- Keeps a toothed belt from running off one end of a small motor pulley.
- Datum: the end face of the pulley's teeth, on its axis.
- Pulley: a Ø26 seat beyond the teeth. Its metal can be rolled up by 0.5 mm behind whatever sits there. Tooth tips Ø29.8.
- Belt: its back runs at Ø32.3. It only brushes the part sideways.
- Another belt's edge passes 3 mm from the datum.
- Speed: up to 4,950 rpm, dry.
- 400 a year.

A flat ring is enough, since the belt only leans on it. I laser-cut it from 1.5 mm 5052 sheet. That thickness leaves half of the 3 mm gap free towards the other belt.

The outside is Ø34, so the ring stands 0.8 mm above the belt's back and the belt can't climb over it. The hole is Ø26.2: it slips over the seat by hand, and the 0.5 mm bead still overlaps it by 0.4 mm all round. Nothing else is needed, so the ring has no other holes and no bends.

The model, in CadQuery:

```python
"""J3 belt guide."""

import math
import cadquery as cq

BELT_PITCH = 3
PITCH_LINE = 0.38
GUIDE_T, GUIDE_RISE, GUIDE_PLAY = 1.5, 2.3, 0.2  # the flanges are staked on
LIFT_DRIVER_TEETH = 32


def tip_d(teeth):
    return teeth * BELT_PITCH / math.pi - 2 * PITCH_LINE


def guide_on(teeth, seat):
    """The seat stays under the grooves' roots."""
    return round(tip_d(teeth) + 2 * GUIDE_RISE), seat


J3_GUIDE = guide_on(LIFT_DRIVER_TEETH, 26)

outer, seat = J3_GUIDE
hole = seat + GUIDE_PLAY
thickness = GUIDE_T

washer = cq.Workplane("XY").circle(outer / 2).circle(hole / 2).extrude(thickness)

result = washer
```
